- Joins two wheel discs to two ball bearings, in an idler of a small tracked robot.
- Datum: the wheel's axis and the outer face of one disc.
- The discs are 1.5 thick with 11 mm bores, and their outer faces are 13.5 apart.
- Bearings: two of size 684, shielded (4 × 9 × 4). The first starts at the datum face. A sleeve 5.5 in diameter and 5.75 long holds their inner rings apart, and a screw clamps rings and sleeve together.
- The clamp force must not pass through the balls.
- Three spacers of 5 mm diameter stand round it, their axes 8.7 from the wheel's axis.
- Radial load 35 N, midway between the discs.
- Forty a year.

Everything here is round about one axis, so it is turned from brass C360, which cuts cleanly to a bearing fit.

The spacers leave a radius of 8.7 − 2.5 = 6.2 mm, so the body is 12 mm in diameter. At each end a 10.8 mm spigot, 1.5 mm long, enters a disc, and the step behind it sets the discs 10.5 mm apart inside.

Each end has a bearing seat of 8.995 mm, 4 mm deep, for a light press fit. That leaves 0.9 mm of wall under the disc. The 7.8 mm bore between the seats clears the sleeve and forms the shoulders.

The shoulders are 5.5 mm apart and the sleeve is 5.75 mm long. The second bearing therefore stops 0.25 mm off its shoulder, and the screw squeezes only the inner rings and the sleeve.

The model, in FreeCAD:

```python
"""Idler hub. A spigot for a disc and a seat for a 684 bearing at each end."""

import FreeCAD as App
import Part
from FreeCAD import Vector

SHEET = 1.5
LEAD_IN = 0.3
TRACK_Y = 79
IDLER_ROW = 6  # from the track's middle to the middle of each disc's thickness
DISC_IN, DISC_OUT = TRACK_Y - IDLER_ROW - SHEET / 2, TRACK_Y + IDLER_ROW + SHEET / 2  # the discs' outer faces, from the robot's middle
BEARING_D = 9
BEARING_W = 4
HUB_D, HUB_SPIGOT, HUB_BORE, HUB_SEAT = 12, 10.8, 7.8, BEARING_D - 0.005
HUB_L = DISC_OUT - DISC_IN


def turned(profile):
    """A round piece about z, from (radius, z) corners."""
    points = [Vector(r, 0, z) for r, z in profile]
    face = Part.Face(Part.makePolygon(points + points[:1]))
    return face.revolve(Vector(0, 0, 0), Vector(0, 0, 1), 360)


seat, spigot, c = HUB_SEAT / 2, HUB_SPIGOT / 2, LEAD_IN
half = [(HUB_BORE / 2, BEARING_W), (seat, BEARING_W), (seat, c), (seat + c, 0), (spigot - c, 0), (spigot, c), (spigot, SHEET), (HUB_D / 2, SHEET)]

result = turned(half + [(r, HUB_L - z) for r, z in half[::-1]])
Part.show(result)
```
